This rod ties the piston and electric valve of a car damper to the strut's foot, and a cable runs through it. Heights are from its seat in the foot.

- Foot: a steel web 5 mm thick with a 10.5 mm hole. Above the web, the seat is the floor of a slot 12.2 mm wide and 4 mm deep. An M10 x 1 nut underneath gets 25 Nm, and the rod mustn't turn with it. The end may reach -20.
- Top: the valve housing seats at 159 on a cone from 14 to 12 mm, 3 mm long, with M12 x 1 up to 173, tightened to 25 Nm.
- Between: a lip seal and a PTFE bush for a 14 mm shaft, both slid on over the top.
- Cable: 3.3 mm, soldered to a plug-in seal of 8 mm diameter that enters the top by 8 mm. A grommet for a 6 mm hole closes the foot.
- Load: 3,300 N pull, no side load.
- 800 a year.

With no side load, the ends decide the strength. At the foot 25 Nm gives about 14 kN of preload. On an M10 x 1 thread with a 4 mm bore that is 270 MPa, and the 3,300 N pull can't open the joint. I choose hardened and tempered 42CrMo4 hollow bar, with the sliding length induction hardened, ground to 13.92 mm and chromed to 13.95. The threads stay as tempered.

The 4 mm bore leaves 0.35 mm round the cable. At the top it widens to 5 mm for the soldered joints and then to 8 mm for the plug-in seal, with a cone to lead its O-ring in. The thread over that 8 mm bore is the thinnest place under load and sees about 72 MPa from the pull. Tightening the valve housing to 25 Nm adds at most 11.6 kN and 253 MPa, since the cone's friction takes more of the torque than a flat seat would. Together that is about 325 MPa at most, well under the yield of hardened and tempered 42CrMo4. The relief below the thread has a 10.6 mm root.

Two flats, 12 mm apart, drop into the foot's slot and hold the rod while the nut is tightened. The top cone also spreads the lip seal as it slides on. The relief corners have 0.5 mm radii. The undercut below the seat is 9 mm, so that its radius ends at 10 mm and the seat still lies flat when the rod stands 0.25 mm off centre in the foot's 10.5 mm hole. With a 9.5 mm undercut the radius would just fill that hole, and a rod so far off centre would ride up on it by 0.07 mm and lean. The 14 kN gives 274 MPa in the undercut. A 6 mm counterbore takes the grommet.

CAD program (FreeCAD, mm):

```python
"""Rod."""

import FreeCAD as App
import Part
from FreeCAD import Vector

EDGE = 0.5  # chamfer on turned edges
LEAD_IN = 2  # length of the 15 degree cones that seals and bushes pass
PLAY = 0.05  # running and slip fits, off the shaft
CHROME = 0.03  # hard chrome, on the diameter
RELIEF_W, RELIEF_CUT, RELIEF_R = 2, 1.4, 0.5  # thread reliefs: width, diameter taken off, and corner on the rod
BASE_H = 22
KEYWAY_DEPTH = 4
TUBE_Z = 150
PLUG_L = 22
ROD_D = 14
ROD_BORE = 4
GROMMET_D = 6
GROMMET_L = 5
FLATS_AF, FLATS_L = 12, 5
ROD_FOOT_D, ROD_FOOT_L, UNDERCUT_D = 10, 19, 9  # M10 x 1; 25 Nm on its nut gives 14 kN and 274 MPa; the undercut's radius clears the foot's 10.5 mm hole
ROD_TOP_D, ROD_TOP_L, ROD_CONE = 12, 14, 3  # the cone leads the seals on, and then seats the valve housing, at 25 Nm
FEED_D = 8
FEED_L = 8
SOLDER_ROOM_D = 5
REBOUND_T = 5
CUP_Z = TUBE_Z + PLUG_L + REBOUND_T
ROD_Z = BASE_H - KEYWAY_DEPTH
ROD_L = CUP_Z - ROD_Z


def turned(*corners):
    """Solid of revolution about Z, from (diameter, height) corners."""
    points = [Vector(d / 2, 0, z) for d, z in corners]
    profile = Part.Face(Part.makePolygon(points + points[:1]))
    return profile.revolve(Vector(0, 0, 0), Vector(0, 0, 1), 360)


def circles(piece, *rims):
    """The circular edges at (diameter, height)."""
    return [
        e
        for e in piece.Edges
        if isinstance(e.Curve, Part.Circle)
        and any(abs(2 * e.Curve.Radius - d) + abs(e.Curve.Center.z - z) < 1e-3 for d, z in rims)
    ]


d, neck, top, root = ROD_D - PLAY - CHROME, ROD_L + ROD_CONE, ROD_L + ROD_TOP_L, ROD_TOP_D - RELIEF_CUT

rod = turned(
    (0, -ROD_FOOT_L),
    (ROD_FOOT_D - 2 * EDGE, -ROD_FOOT_L),
    (ROD_FOOT_D, EDGE - ROD_FOOT_L),
    (ROD_FOOT_D, -RELIEF_W),
    (UNDERCUT_D, -RELIEF_W),
    (UNDERCUT_D, 0),
    (d, 0),
    (d, ROD_L),
    (ROD_TOP_D, neck),
    (root, neck),
    (root, neck + RELIEF_W),
    (ROD_TOP_D, neck + RELIEF_W),
    (ROD_TOP_D, top - EDGE),
    (ROD_TOP_D - 2 * EDGE, top),
    (0, top),
)
rod = rod.makeFillet(RELIEF_R, circles(rod, (UNDERCUT_D, 0), (root, neck), (root, neck + RELIEF_W)))

bore = turned(
    (0, -ROD_FOOT_L),
    (GROMMET_D, -ROD_FOOT_L),
    (GROMMET_D, GROMMET_L - ROD_FOOT_L),
    (ROD_BORE, GROMMET_L - ROD_FOOT_L),
    (ROD_BORE, ROD_L),
    (SOLDER_ROOM_D, ROD_L),
    (SOLDER_ROOM_D, top - FEED_L),
    (FEED_D, top - FEED_L),
    (FEED_D, top - LEAD_IN),
    (FEED_D + 2 * EDGE, top),
    (0, top),
)

flats = [
    Part.makeBox(ROD_D, FLATS_AF, FLATS_L, Vector(-ROD_D / 2, y - FLATS_AF / 2, 0))
    for y in (FLATS_AF, -FLATS_AF)
]

result = rod.cut(bore).cut(flats)
Part.show(result)
```
